- The skeleton of a handle by which people guide a robot arm. It carries three switches.
- Datum: Y runs outward from the tool axis, X across, and Z = 0 is the handle's mid plane.
- Robot side: a flat at Y = 40.5, 10 mm high, with M3 threads at X = ±6.5 and a 4 mm cable hole between them.
- Handle halves rest on it from both sides, at Z = ±4.5. Their screws cross at (±17, 78).
- Switches, by their seats:
  - M6 bush facing -X at (-21, 66), with a body 16 × 9 × 9 mm that starts 8 mm behind its seat and lies from Y = 62.7 to 78.7
  - M5 facing +X at (21, 66)
  - M5 facing -Z at (0, 53, -4.5)
- All switch leads run to the cable hole.
- Load: 150 N by hand in any direction, at worst on one handle screw.
- 1,500 a year, indoors.

The handle halves fix the thickness at 9 mm, so this is a flat piece, milled from 6061-T6 plate with its edge holes drilled in a jig.

It is a fork. A solid root reaches from Y = 40.5 to 59, and two arms, 8 mm wide, run on to 83. Between them lies a 26 mm gap for the large switch's body.

The weak place is the 6.6 mm hole for the M6 bush, which leaves 1.2 mm above and below. With 150 N sideways on the screw 12 mm further out, it sees 6 × 1,800 / (2.4 × 8²) = 70 MPa, well below the alloy's yield.

Two M3 screws run through the root. A push along Z gives 150 × 37.5 = 5,600 N mm, which they must resist over half the thickness: about 1,250 N together, easy for M3.

The cable hole runs through the root and meets the thread of the M5 switch at (0, 53), so that switch's leads join it inside the metal.

The model, in build123d:

```python
"""Grip bracket. Here Z = 0 is the face of the robot's tool flange, and the handle's mid plane lies at Z = -24."""

from collections import namedtuple
from functools import cache
from math import dist
from build123d import *

TOOL_R = 43
PITCH = {2: 0.4, 2.5: 0.45, 3: 0.5, 4: 0.7, 5: 0.8, 6: 1, 8: 1, 12: 1, 20: 1}  # from 8 up, fine threads
CLEARANCE = {2: 2.4, 2.5: 2.9, 3: 3.4, 4: 4.5, 6: 6.6, 8: 9}
SUNK_HEAD = {2: 4.48, 2.5: 5.6, 3: 6.72, 4: 8.96}
GRIP_Z = -24
GRIP_SCREWS = [(-17, 78), (17, 78)]
BRACKET, BRACKET_SCREWS = (21, 59, 83, 9), 6.5  # half width, end of the root, end of the arms, thickness
SIDE_BUTTON, TOP_BUTTON = (66, 28, 12, 3.5), (53, 22, 7, 6)  # y, length, width, height
ENABLING_BUSH = 6
BRACKET_ARM = 8
TOOL_FLAT = TOOL_R - 2.5  # the robot's flat, on which the bracket sits
LEAD_HOLE = 4


def broken(corners):
    """The corners of an outline; a third number is the chamfer at that corner."""
    points = []
    for k, (x, y, *size) in enumerate(corners):
        ends = (corners[k - 1][:2], corners[(k + 1) % len(corners)][:2])
        points += [(x + (u - x) * size[0] / dist((x, y), (u, v)), y + (v - y) * size[0] / dist((x, y), (u, v))) for u, v in ends] if size else [(x, y)]
    return points


def outline(corners, plane=Plane.XY):
    return plane * Face(Wire.make_polygon(broken(corners)))


def half_section(corners):
    """The half section (radius, height) of a round piece."""
    return outline(corners, Plane.XZ)


def round_body(corners):
    return Solid.revolve(half_section(corners), 360, Axis.Z)


Holes = namedtuple("Holes", "places d depth tap thread sink recess ream", defaults=(0, 0, 0, None, False))


def tapped(places, m, thread, through=False):
    return Holes(places, round(m - PITCH[m], 2), thread + (2.5 if through else 2) * PITCH[m], m, thread + through * 2.1 * PITCH[m])


def cleared(places, m, depth, sunk=0, recess=None):
    """Clearance holes; sunk: a countersunk head lies this far down; recess: a counterbore's diameter and depth."""
    return Holes(places, CLEARANCE[m], depth + 0.5, sink=sunk and SUNK_HEAD[m] + 2 * sunk, recess=recess)


def drilled(*groups):
    """What the drills, taps and countersinks take out."""
    solids = []
    for h in groups:
        r = (h.tap or h.d) / 2
        corners = [(0, -h.depth - 0.3 * h.d), (h.d / 2, -h.depth), *([(h.d / 2, -h.thread), (r, -h.thread)] if h.tap else [])]
        if h.sink and h.recess:
            corners += [(r, r - h.sink / 2), (h.recess[0] / 2, (h.recess[0] - h.sink) / 2), (h.recess[0] / 2, 6)]
        elif h.sink:
            corners += [(r, r - h.sink / 2), (h.sink / 2, 0), (h.sink / 2, 0.3)]
        elif h.recess:
            corners += [(r, -h.recess[1]), (h.recess[0] / 2, -h.recess[1]), (h.recess[0] / 2, 0.3)]
        else:
            corners += [(r, 0.3)]
        solids += [place * Rot(Z=115 if h.sink and h.recess else 25) * round_body([*corners, (0, corners[-1][1])]) for place in h.places]
    return solids


def bracket_screws(y):
    return [Pos(x, y, GRIP_Z) * Rot(X=-90) for x in (-BRACKET_SCREWS, BRACKET_SCREWS)]


def switch_places():
    half, _, _, thick = BRACKET
    return [*(Pos(side * half, SIDE_BUTTON[0], GRIP_Z) * Rot(Y=90 * side) * Rot(Z=90) for side in (-1, 1)), Pos(0, TOP_BUTTON[0], GRIP_Z - thick / 2) * Rot(X=180)]


def grip_bracket_outline():
    half, root, tip, _ = BRACKET
    gap = half - BRACKET_ARM
    face = outline([(-half, TOOL_FLAT), (half, TOOL_FLAT), (half, tip), (gap, tip), (gap, root), (-gap, root), (-gap, tip), (-half, tip)])
    return face.fillet_2d(3.5, face.vertices())


def grip_bracket_holes():
    _, root, _, thick = BRACKET
    return [cleared([Pos(x, y, GRIP_Z + thick / 2) for x, y in GRIP_SCREWS], 3, thick), cleared(bracket_screws(root), 3, root - TOOL_FLAT),
            Holes([Pos(0, root, GRIP_Z) * Rot(X=-90)], LEAD_HOLE, root - TOOL_FLAT + 0.5), cleared(switch_places()[:1], ENABLING_BUSH, BRACKET_ARM), tapped(switch_places()[1:], 5, thick, True)]


@cache
def make_grip_bracket():
    with BuildPart() as bracket:
        extrude(Pos(Z=GRIP_Z) * grip_bracket_outline(), amount=BRACKET[3] / 2, both=True)
        add(drilled(*grip_bracket_holes()), mode=Mode.SUBTRACT)
    return bracket.part


result = make_grip_bracket()
```
